On the kiosk's roof stands a sign: a white sundae with a bright blue splash running out behind it across the cabinet. You have the splash, 200 a year.

Datum is the roof's top at the cabinet's centre. Behind the splash stands a metal upright, flat, from x = −390 to 390 and 70 mm high, which is all that holds it. In front, at the left, the sundae plate is fixed to it; that plate is 8 mm thick, spans x = −464 to −182 and rises to 354 mm, and has no other support.

Stay within x = ±490 and 500 mm of height. No screw may show from the front. Cleaners wipe the sign and knock it, so allow 50 N at the top of the main body. It should look lively from across a hall.

The colour should go right through, so that wiping never wears it off and the cut edge shines too. That suggests coloured acrylic, and a laser cuts any outline without a tool.

The foot is straight, 815 mm long, and stands on the roof. Its back is bonded to the upright, and the sundae is bonded to its face at the left. Above that the outline is drawn as smooth runs that meet in cusps, with four thrown drops, the highest at about 262 mm.

The sheet is 8 mm thick. The main body rises to about 238 mm, 168 mm above the upright. If 100 mm of width carries the knock, the stress is 50 × 168 / (100 × 8² / 6) = 7.9 MPa, low for acrylic. The cusps are notches, and the drops are the parts that a hard blow would break. I accept that for the look.

The model, in build123d:

```python
"""Sign splash. x and z start at the brief's datum; y = 0 is the front face, and the back lies at y = 8."""

from build123d import *

SIGN = 8  # thickness
ALONG_Y = Plane.XZ  # sketches in x and z; its normal is -y


def pad(sketch, start, end, plane=Plane.XY, mode=Mode.ADD):
    """Extrudes a sketch between two coordinates along x, y or z, whichever is square to the plane."""
    way = plane.z_dir * (-1 if plane is ALONG_Y else 1)
    extrude((Pos(way * start) * plane.location * sketch).faces(), amount=end - start, dir=way, mode=mode)


def sign_outline(*runs):
    """Smooth runs that meet in cusps, closed along the bottom."""
    edges = [Edge.make_spline([Vector(*p) for p in run]) if len(run) > 2 else Edge.make_line(*run) for run in runs]
    return Face(Wire(edges + [Edge.make_line(runs[-1][-1], runs[0][0])]))


with BuildPart() as splash:
    pad(sign_outline([(415, 0), (415, 126)], [(415, 126), (446, 148), (459, 179), (443, 201), (423, 190), (410, 156), (389, 146)],
                     [(389, 146), (389, 169), (378, 181), (364, 172), (359, 143)], [(359, 143), (305, 136), (228, 153), (151, 196), (82, 219)],
                     [(82, 219), (113, 229), (128, 247), (122, 262), (109, 256), (95, 240), (54, 238), (18, 226), (-28, 224), (-92, 212)],
                     [(-92, 212), (-85, 238), (-97, 249), (-113, 243), (-118, 219), (-143, 199), (-190, 186), (-400, 150)], [(-400, 150), (-400, 0)]), 0, SIGN, ALONG_Y)

result = splash.part
```
